The belly plate of a small aircraft has two triangular windows that have to be closed against dust and grass from inside. From the point midway between them, each window has its long side 1.5 mm off the centre line, 26 mm long, and its tip 14 mm out, both measured to sharp corners; these are then rounded with a radius of 1.4 mm, which brings the tip back to 13.4 mm. Loose filler pieces, 1 mm smaller all round than the windows, must be held in them from above. Screw holes of 2.2 mm lie on 20 and 25.5 mm squares about the same point and have to stay open. Only light air loads act. The yearly need is 1,500.

One piece of self-adhesive film over both windows does the whole job. Its sticky face points down, so it grips the plate round the windows and holds the fillers through the openings.

The outline is a square of 34 mm across its points, set on its corner, with the points cut back to 30 mm. That follows the slanted sides of the windows and leaves a glued rim of at least 1.5 mm, while the nearest screw holes stay 1 mm clear of the edge. A plain 30 mm square would cover the holes.

I use polycarbonate 0.5 mm thick, which stays flat over the openings with the fillers hanging from it. It is cut on a steel-rule die, a cheap tool for a flat shape.

CAD program (FreeCAD, mm):

```python
"""Dust film."""

import FreeCAD as App
import Part
from FreeCAD import Vector

FILM, FILM_T = [(2, -15), (15, -2), (15, 2), (2, 15)], 0.5  # closes the front windows from inside
FILM_R = 0.5


def both_sides(half):
    """An outline from its half at +x."""
    return [*half, *[(-x, y) for x, y in reversed(half) if x]]


points = [Vector(x, y, 0) for x, y in both_sides(FILM)]
film = Part.Face(Part.makePolygon([*points, points[0]])).extrude(Vector(0, 0, FILM_T))
corners = [e for e in film.Edges if e.BoundBox.ZLength > FILM_T / 2]
film = film.makeFillet(FILM_R, corners)

result = film
Part.show(result)
```
